Middle gear of a two-stage toy gearbox with a total reduction of 12.96:1. Heights in mm from the case floor; the lid is at 8.3.

- Turns on a fixed steel pin, Ø2.
- Driven by an acetal pinion: 10 teeth, module 0.6, shift +0.3, 13.9 away, heights 0.5 to 5.0.
- Drives an acetal gear: 36 teeth, module 0.6, shift -0.3, 13.9 away on the opposite side, heights 3.8 to 7.8. That gear's shaft, Ø3.95, runs the full height.
- 5,560 rpm; up to 58 mN m before a clutch further on slips.
- Greased once. 100,000 a year.

Each stage has to give 3.6:1, so the piece carries 36 teeth for the motor's pinion and 10 for the next gear. Moulding both in one shot keeps them in line and needs no joint.

The heights leave little choice. The wheel is 2.8 mm wide and ends 0.4 mm short of the driven gear. The small gear is 4.6 mm long and covers that gear's whole face. It carries 58 / 3 = 19 N per tooth, so it gets the +0.3 shift that thickens its roots. The wheel's tips pass the output shaft with 0.7 mm to spare.

Both neighbours are acetal, so this one is nylon: unlike plastics wear less on each other. The 2.15 mm bore runs on the pin over the full length. A small foot lifts the wheel off the floor, and total end float is 0.5 mm. The gate lies in a recess of the web, off both thrust faces.

CAD program (CadQuery, mm):

```python
"""Compound gear. z counts from the middle of the vehicle, toward the lid; the case floor lies at z = 31.3."""

import math
import cadquery as cq

WALL = 1.5
DRAFT = 1
PLAY = 0.15
LAY_PIN = (2, 14)
BOX_MODULE, PINION_TEETH, WHEEL_TEETH, SHIFT = 0.6, 10, 36, 0.3
COMPOUND_Y = (31.9, 34.7, 39.3)
COMPOUND_WEB_Y = COMPOUND_Y[0] + 1.4
MOTOR_Y = 29.8
CASE_FLOOR = MOTOR_Y + WALL


def sin(angle):
    return math.sin(math.radians(angle))


def cos(angle):
    return math.cos(math.radians(angle))


def tan(angle):
    return math.tan(math.radians(angle))


def polar(radius, angle):
    return radius * cos(angle), radius * sin(angle)


def turned(profile):
    """A body of revolution from (radius, z) corners."""
    return cq.Workplane("XZ").polyline(profile).close().revolve(360, (0, 0, 0), (0, 1, 0))


def cone(radius, z0, z1, slope=DRAFT):
    """A drafted round boss or recess that has the radius at z0 and narrows toward z1."""
    return turned([(0, z0), (radius, z0), (radius - abs(z1 - z0) * tan(slope), z1), (0, z1)])


def ring(inner, outer, z0, z1, slope=DRAFT):
    lean = abs(z1 - z0) * tan(slope)
    return turned([(inner, z0), (outer, z0), (outer - lean, z1), (inner + lean, z1)])


def gear_teeth(z0, z1, module, teeth, shift=0.0, phase=0.0):
    """Involute teeth of 20 degrees; phase is in pitches, and 0 puts a tooth on the x axis."""
    pitch = module * teeth / 2
    base, root, tip = pitch * cos(20), pitch + module * (shift - 1.25), pitch + module * min(shift + 1, 1.2)

    def involute(r):
        return math.degrees(math.sqrt((r / base) ** 2 - 1) - math.acos(base / r))

    half = math.degrees((module * (math.pi / 2 + 2 * shift * tan(20)) - 0.02) / (2 * pitch)) + involute(pitch)
    flank = [(r, half - involute(r)) for r in (base + (tip - base) * f for f in (0, 0.15, 0.4, 0.7, 1))]
    step = 360 / teeth

    outline = cq.Workplane("XY", origin=(0, 0, z0)).moveTo(*polar(root, phase * step - half))
    for middle in ((k + phase) * step for k in range(teeth)):
        rise, fall = ([polar(r, middle + way * a) for r, a in flank] for way in (-1, 1))
        outline = (
            outline.lineTo(*rise[0])
            .spline(rise[1:], includeCurrent=True)
            .lineTo(*fall[-1])
            .spline(fall[-2::-1], includeCurrent=True)
            .lineTo(*polar(root, middle + half))
            .lineTo(*polar(root, middle + step - half))
        )
    return outline.close().extrude(z1 - z0)


low, step, high = COMPOUND_Y
bore = cq.Workplane("XY", origin=(0, 0, CASE_FLOOR)).circle((LAY_PIN[0] + PLAY) / 2).extrude(high - CASE_FLOOR)

result = (
    gear_teeth(low, step, BOX_MODULE, WHEEL_TEETH, -SHIFT, 0.5)
    .union(gear_teeth(step, high, BOX_MODULE, PINION_TEETH, SHIFT))
    .union(cone(2.4, low + 0.1, CASE_FLOOR + 0.2))
    .cut(ring(2.6, 8.2, low, COMPOUND_WEB_Y, 3))
    .cut(bore)
)
```
